The electronics that drive one rotor of a spraying quadcopter are a potted block 108 by 52 by 19 mm with corners bevelled by about 11 mm; they need a case on top of the arm that keeps out spray and wash water and helps to shed 70 W, 1,600 times a year. Let x = 0 be the centre of the 20 mm cable hole in the flat mount below, x toward the motor: the mount has M3 threads at x = 6 and 44, y = ±18, and the motor's rim begins at x = 104. A flat finned lid, bedded on sealant, closes the top and presses the block down, and three motor wires leave toward the motor in a rubber seal 28.4 mm wide, 20.4 high and 5 thick, which must come out upward with the wires still in it. The block is cut away above the cable hole and behind this seal, so that the leads reach its terminals.

Heat and the lid's threads speak for metal, and a tray this size is quickly milled from 6061-T6 bar in two set-ups. It measures 116 by 58 by 23 mm and is anodised.

The pocket is 108.5 by 53 mm and 20 deep, so the block drops in and a heat pad fills the rest under the lid. Walls are 2.5 mm and the floor 3. The block's bevelled corners leave solid metal in the pocket's corners, where four M3 threads for the lid fit without making the case larger. The pocket's 5 mm corner radii suit a 10 mm cutter.

The wall toward the motor is 5 mm thick, as deep as the seal, and has a notch 28 mm wide that is open at the top. The seal is squeezed by 0.2 mm a side and by the lid, and lifts out with the wires. The M3 heads are countersunk in the floor, so the block lies flat. A 20 mm hole admits the cables.

The model, in OpenSCAD:

```openscad
// Controller housing. x = 0 is the rotor's axis, so the cable hole, the brief's x = 0, lies at x = -164; the underside is z = 30.

$fn = 96;

CLEAR = 3.4;  // M3 clearance hole
PITCH = 0.5;
TAP_DRILL = 2.5;
SEAT_Z = 30;
ESC_X = [-178, -62];
ESC_W = 58;
ESC_TOP = 53;
ESC_WALL = 2.5;
ESC_FLOOR = 3;
ESC_FRONT = 5;
ESC_NOTCH_W = 28;
ESC_FIX = [for (x = [-158, -120], y = [-18, 18]) [x, y]];
ESC_SINK_D = 6.8;
ESC_LID_SCREWS = [for (x = [-173, -67], y = [-24, 24]) [x, y]];
ESC_CABLE_X = -164;
ESC_CABLE_D = 20;
PHASE_X = -84;
LID_THREAD = 7;
eps = 0.01;


// Holes go down from z.
module drill(places, z, d, depth) {
    for (p = places)
        translate([p[0], p[1], z - depth])
            cylinder(h = depth + eps, d = d);
}

// Blind threads, drilled three pitches deeper.
module tap(places, z, d, depth) {
    drill(places, z, d, depth);
    drill(places, z, TAP_DRILL, depth + 3 * PITCH);
}

// A chamfer on a hole's mouth.
module lead_in(places, z, d, size) {
    for (p = places)
        translate([p[0], p[1], z - size - 0.1])
            cylinder(h = size + 0.1 + eps, r1 = d / 2 - 0.1, r2 = d / 2 + size + eps);
}

// A convex outline with its corners rounded.
module rounded(points, r) {
    offset(r = r) offset(delta = -r) polygon(points);
}

module controller_outline() {
    w = ESC_W / 2;
    rounded([[ESC_X[0], -w], [ESC_X[1], -w], [ESC_X[1], w], [ESC_X[0], w]], 1);
}

module controller_pocket() {
    a = ESC_X[0] + ESC_WALL;
    b = ESC_X[1] - ESC_FRONT;
    w = ESC_W / 2 - ESC_WALL;
    boss = 11;
    rounded([
        [a, -(w - boss)], [a + boss, -w], [b - boss, -w], [b, -(w - boss)],
        [b, w - boss], [b - boss, w], [a + boss, w], [a, w - boss]
    ], 5);
}

module housing() {
    floor_z = SEAT_Z + ESC_FLOOR;

    difference() {
        translate([0, 0, SEAT_Z])
            linear_extrude(ESC_TOP - SEAT_Z) controller_outline();

        translate([0, 0, floor_z])
            linear_extrude(ESC_TOP) controller_pocket();

        // notch for the phase wires
        translate([PHASE_X, -ESC_NOTCH_W / 2, floor_z])
            cube([ESC_X[1] - PHASE_X + eps, ESC_NOTCH_W, ESC_TOP - floor_z + eps]);

        drill(ESC_FIX, floor_z, CLEAR, ESC_FLOOR + eps);
        lead_in(ESC_FIX, floor_z, CLEAR, (ESC_SINK_D - CLEAR) / 2);
        drill([[ESC_CABLE_X, 0]], floor_z, ESC_CABLE_D, ESC_FLOOR + eps);
        tap(ESC_LID_SCREWS, ESC_TOP, 3, LID_THREAD);
    }
}

housing();
```
